The front end of a sliding beam needs reinforcing on top. The beam is a channel bent from 3 mm steel, 160 mm wide, with its closed side up; the flat of its top is 148 mm wide. A 12 mm nose plate is welded across its front end and stands 13 mm above the channel's top. A robot arm hangs from that plate.

When the beam brakes hard with the arm down, the plate's upper edge pulls forward with about 9 kN (estimate), and the pull reverses with each move. Bring it into the thin top over a wide area.

A drive hangs 20 mm above the channel's top. The beam is welded first and painted afterwards. 300 a year.

The pull reverses all day, and a single weld between a 12 mm plate and a 3 mm sheet is a poor place for it. A flat plate on top of the channel, butted against the nose plate, takes the pull first and hands it on along its own edges.

It is 115 mm long, 134 mm wide and 7.94 mm thick. Two sides and the rear edge give 2 x 115 + 134 = 364 mm of fillet weld to the sheet, or 25 N per millimetre at 9 kN. The width leaves 7 mm of flat on each side for the weld, short of the channel's bends. The nose plate stands 5 mm above the doubler, which gives the cross weld its corner, and the drive stays 12 mm clear.

Mild steel, laser cut with 3 mm corners and tumbled, suits the welding and the paint.

CAD program (build123d, mm):

```python
"""Nose doubler. Spreads the nose plate's pull into the channel's top.

Drawn where it sits on the robot: x runs forward to the nose plate's rear face at 333.8,
y counts from the middle of the channel, and the channel's top lies at z = 785.1.
"""

from build123d import *

def both(half, middle=0):
    return [middle - half, middle + half]


PLATE = 12.7
SEAT_STOCK = 0.5  # ground off a seat once its weldment is stress relieved and straightened
CROSS_TOP = 785.1
HEAD_X = (346, 366)
NOSE_X = HEAD_X[0] - PLATE + SEAT_STOCK
DOUBLER_L, DOUBLER_W, DOUBLER_T = 115, 134, 7.94


def outline(corners):
    """A polygon through (u, v) or (u, v, corner radius)."""
    with BuildSketch() as shape:
        Polygon(*(c[:2] for c in corners), align=None)
        for u, v, radius in (c for c in corners if len(c) > 2 and c[2]):
            fillet(shape.vertices().sort_by_distance((u, v, 0))[0], radius)
    return shape.sketch


def oblong(u, v, radius=0):
    """The corners of a rectangle between pairs of limits."""
    return [(u[0], v[0], radius), (u[1], v[0], radius), (u[1], v[1], radius), (u[0], v[1], radius)]


def plate(plane, corners, thickness, mode=Mode.ADD):
    """An outline on a plane, extruded along the plane's normal."""
    extrude(plane * outline(corners), thickness, dir=plane.z_dir, mode=mode)


def level(z):
    return Plane.XY.offset(z)


with BuildPart() as piece:
    plate(level(CROSS_TOP), oblong((NOSE_X - DOUBLER_L, NOSE_X), both(DOUBLER_W / 2), 3), DOUBLER_T)

result = piece.part
```
